- A thumb-worked latch that holds the handles of pruning shears shut in the pocket.
- Datum: its pin, 2.5 mm in diameter. +y runs toward the shears' pivot, +x toward a leaf spring. Sizes in mm.
- It sits in a slot 3 wide in one handle's foot.
- The leaf lies along y with its face at x = 3, and its tip ends at y = -1.7. It presses with up to about 40 N and can give 0.6.
- Open, the latch points 14° from -y, away from the leaf. A face at y = -2.1, from x = 4.8 outward, is there to stop it.
- Shut, it has swung 56° further. The other foot has a groove 5 wide, whose floor lies 1.3 past the latch's centre line, and a lug ending 10.5 from the pin, undercut 8°.
- The handles pull on the lug with 11 N.
- It must stay put at both ends and need under 10 N from a thumb.
- Outdoor use; 10,000 a year.

The small heel does most of the work, and its shape would take several milling set-ups. I mould the latch from 42CrMo4 powder, then sinter and harden it, so cam, spur and hole need no machining.

The heel has two flats 3 mm from the pin, 60° apart. That is 4° more than the swing, so the leaf still pushes when the latch reaches the lug. The rounded corner between them lifts the leaf 0.43 mm, inside its 0.6 mm. As the swing starts, the leaf presses with about 32 N, so the thumb needs about 32 N x 1.6 mm / 16 mm = 3 N before friction.

A spur meets the stop face when open. A horn at the end of the second flat presses the leaf to the slot's floor if the latch is swung too far.

The shank is 2.8 mm thick for the 3 mm slot, and the hole 2.7 mm for the pin. Beyond the shank a paddle 10 mm wide forms two shoulders. They are undercut 8° like the lug, so the pull draws the latch in.

CAD program (CadQuery, mm):

```python
"""Latch, drawn about its pin with the paddle toward -y. In the brief's axes the open latch is turned 14.4 degrees clockwise from this."""

from math import cos, radians, sin, tan
import cadquery as cq

DRAFT = 5
LEAN = 2.4
LATCH_HOLE = 2.7
LATCH_OPEN = 12
SHANK_T = 2.8
SHANK_W = 2.6
LATCH_R = 0.5
CAM, CAM_R, CAM_ANGLE = 3, 0.2, 60  # the heel's two flats; further apart than the swing, so that the leaf presses the latch home
HORN = 3.9  # the second flat runs on so far; swung past home, it lays the leaf on the slot's floor and stops
SPUR, SPUR_T = (6.3, -2.1), 1.2  # open, the spur lies under the end of the slot's floor
REACH = 11
UNDERCUT = 8
CATCH = cq.Location((0, -REACH, 0), (0, 0, 1), -UNDERCUT)  # shoulders and lug are undercut, so that the pull of the handles draws the latch in
PADDLE = [(0, 2.8, 10), (3.5, 3.4, 10), (7, 3, 8.6), (9.5, 2, 5), (10.5, 1.2, 2.4)]  # past the shoulders, thick, wide


def heel(turn, out, along):
    a = radians(LATCH_OPEN + LEAN + turn)
    return (out * cos(a) - along * sin(a), out * sin(a) + along * cos(a))


cam = [heel(0, CAM, SPUR[1]), heel(0, CAM, CAM * tan(radians(CAM_ANGLE / 2)))]
back = [(SHANK_W / 2, -REACH - 1), (SHANK_W / 2 + 0.5, -5.2), heel(0, SPUR[0], SPUR[1] - SPUR_T), heel(0, *SPUR)]
front = [heel(CAM_ANGLE, CAM, HORN), (-CAM, 1.2), (-CAM, -1.5), (-SHANK_W / 2, -4.5), (-SHANK_W / 2, -REACH - 1)]

outline = cq.Sketch().polygon([*back, *cam, *front, back[0]])
for corners, radius in ((cam, CAM_R), (back + front, LATCH_R)):
    for x, y in corners:
        outline = outline.vertices(cq.selectors.NearestToPointSelector((x, y, 0))).fillet(radius).reset()
outline = outline.circle(LATCH_HOLE / 2, mode="s")
latch = cq.Workplane("XY").placeSketch(outline).extrude(SHANK_T / 2, both=True)

sections = []
for past, thick, wide in PADDLE:
    edge = thick / 2 - wide / 2 * tan(radians(DRAFT + 1))
    place = cq.Location((0, -REACH - past, 0)) if past else CATCH
    sections.append(
        cq.Workplane(cq.Plane(place * cq.Location((0, 0, 0), (1, 0, 0), 90)))
        .polyline([(thick / 2, 0), (edge, wide / 2), (-edge, wide / 2), (-thick / 2, 0), (-edge, -wide / 2), (edge, -wide / 2)])
        .close()
        .val()
    )
paddle = cq.Workplane(obj=cq.Solid.makeLoft(sections))

result = latch.union(paddle)
```
